We need a floor for a quadcopter's main board, over the battery bay. Datum: ground under the craft's middle; y aft, z up, mm. The battery's top is at z 30.0. The hull offers bosses at z 30.2 with 1.1 holes at (±13.5, −19) and (±18.55, 29.3), and upright tabs 1.3 thick with outer faces at (±20, −4) and (±19.9, 14). Its walls, and the canopy's above them, stand at x ±20.2 in front and narrow to ±19.8 at y 26; aft of that the canopy's flare out over the rear hinges, past ±22 by y 29. Two rails of the hull, with their tops at z 30.2, carry the tail from y 29.3 to 50.6, at x ±16.9 to ±18. The canopy's tabs come down at (±20.1, 2) and (±20.1, 8).

The board, 33 x 85, lies at z 35 from y −42, with 1.6 holes at (0, −27.5), (±13.4, 4.5) and (0, 32.5). Its button takes 1.6 N at (0, −1.5). Two brass contacts, 0.8 thick, already hang from it at x ±3, y −20 to −7.5, down to z 25, and are pushed forward by the battery. The battery's latch, 20 wide, rises through from y 35.5 aft. Three 1.1 leads pass at (±18.7, 44). Make 100,000 a year.

The deck locates on the hull, carries the board and lets several things through, so a flat 1.2 mm ABS moulding with everything upright on it suits. The tool opens straight up and down.

Slots round the hull's tabs take 0.1 mm of play and set its position; those for the canopy's tabs are looser, so the two don't fight. Four posts, 3.6 mm across and 3.6 mm high, lift the board to z 35. A thinner post stands under the button, so a thumb doesn't bend the board, and two more support its rear corners.

The contacts come with the board, so their slots are 14 mm long and let the whole blade drop through. A rib hangs just ahead of them and takes the push of the battery going in.

The tail end is cut away 20.8 mm wide for the latch. Each lead clip is a slot 1.15 mm wide with a 0.9 mm mouth, which the soft insulation snaps through.

CAD program (CadQuery, mm):

```python
"""Deck. Roof of the battery bay, located by the hull's tabs and open over the latch; it carries the main board"""

import math
import cadquery as cq

WALL = 1.2
DRAFT = 1
PLAY = 0.1
SMALL_PILOT = 1.1
SMALL_CLEAR = 1.6
SMALL_BOSS = 3.2
BUTTON_AT = (0, -1.5)
DECK_Z, DECK_Y, DECK_HALF = 30.2, (-30, 50.6), 19.6
DECK_SCREWS = [(13.5, -19), (18.55, 29.3)]
HULL_TABS = [(20, -4), (19.9, 14)]
CANOPY_TABS = [(20.1, 2), (20.1, 8)]
TAB_W = 1.3
RAIL_X = 18.2
CLIP_AT, CLIP_L = (18.7, 44), 3.6  # the deck's clip for a rear motor's leads
LEAD_D = 1.1
PACK_HALF = 16.5
LATCH_Y = 37
LATCH_HALF = 10
LATCH_PLAY = 0.2
CONTACT_X, CONTACT_Y, CONTACT_Z, CONTACT_T, CONTACT_W, CONTACT_TIP = 3, -18.5, 26.3, 0.8, 2.8, -7.5
BOARD_Z = 35
BOARD_SCREWS = [(0, -27.5), (13.4, 4.5), (-13.4, 4.5), (0, 32.5)]
MOTOR_SOCKETS = [(10.5, -30), (-10.5, -30), (10.5, 38.5), (-10.5, 38.5)]


def outline(half):
    """A symmetric outline from its +x half."""
    return [*half, *((-x, y) for x, y in reversed(half))]


def both(*places):
    """Each place and its twin on the other side."""
    return [(side * x, *rest) for x, *rest in places for side in (1, -1)]


def slope(angle):
    return math.tan(math.radians(angle))


def pins(places, d, tip, root, taper):
    """Round bosses, d across at the tip and drafted toward the root."""
    height = tip - root
    pin = cq.Solid.makeCone(d / 2 + height * slope(taper), d / 2, height)
    return cq.Workplane("XY", origin=(0, 0, root)).pushPoints(places).eachpoint(lambda loc: pin.moved(loc))


top, rail, (clip_x, clip_y), latch = DECK_Z + WALL, RAIL_X - 0.2, CLIP_AT, LATCH_HALF + 2 * LATCH_PLAY
ear = clip_x + LEAD_D / 2 + WALL
deck = (
    cq.Workplane("XY", origin=(0, 0, DECK_Z))
    .polyline(outline([(PACK_HALF, DECK_Y[0]), (PACK_HALF, -14), (DECK_HALF, -11), (DECK_HALF, 26.8), (DECK_HALF + 0.9, 28.6),
                       (DECK_HALF + 0.9, 31.5), (rail, 33), (rail, clip_y - 3.3), (ear, clip_y - 3), (ear, clip_y + 3.3), (rail, clip_y + 3.3),
                       (rail, DECK_Y[1]), (latch, DECK_Y[1]), (latch, LATCH_Y - 2)]))
    .close()
    .extrude(WALL)
    .pushPoints(both((11 / 2, 17 - 13 / 2), (11 / 2, 17 + 13 / 2)))
    .rect(8, 10)
    .cutBlind(WALL)
    .pushPoints(both(*DECK_SCREWS))
    .circle(SMALL_CLEAR / 2)
    .cutBlind(WALL)
)
for tabs, play in ((HULL_TABS, PLAY), (CANOPY_TABS, 0.4)):
    deck = deck.pushPoints(both(*tabs)).rect(2 * (TAB_W + play), TAB_W + play).cutBlind(WALL)
deck = (
    deck.pushPoints(both(CLIP_AT))
    .slot2D(CLIP_L, LEAD_D + 0.05, 90)
    .cutBlind(WALL)
    .pushPoints(both((clip_x, clip_y + 3.4 / 2)))
    .rect(LEAD_D - 0.2, 3.4)
    .cutBlind(WALL)
    .pushPoints(both((CONTACT_X, (CONTACT_Y + CONTACT_TIP) / 2)))
    .rect(CONTACT_T + 0.7, CONTACT_TIP - CONTACT_Y + CONTACT_W + 0.2)
    .cutBlind(WALL)
)

deck = (
    deck.union(pins(BOARD_SCREWS, SMALL_BOSS + 0.4, BOARD_Z, top, DRAFT))
    .pushPoints(BOARD_SCREWS)
    .circle(SMALL_PILOT / 2)
    .cutBlind(BOARD_Z - DECK_Z)
)
deck = deck.union(pins([BUTTON_AT, *both((14.5, MOTOR_SOCKETS[2][1]))], 2, BOARD_Z, top, DRAFT))  # take the push on the switch and on the rear plugs

back = CONTACT_Y - CONTACT_W / 2 - PLAY
deck = deck.union(
    cq.Workplane("YZ")
    .polyline([(back - 1.1, DECK_Z), (back - 1, CONTACT_Z - 1.5), (back - 0.1, CONTACT_Z - 1.5), (back, DECK_Z)])
    .close()
    .extrude(5, both=True)
)  # backs the blades

result = deck
```
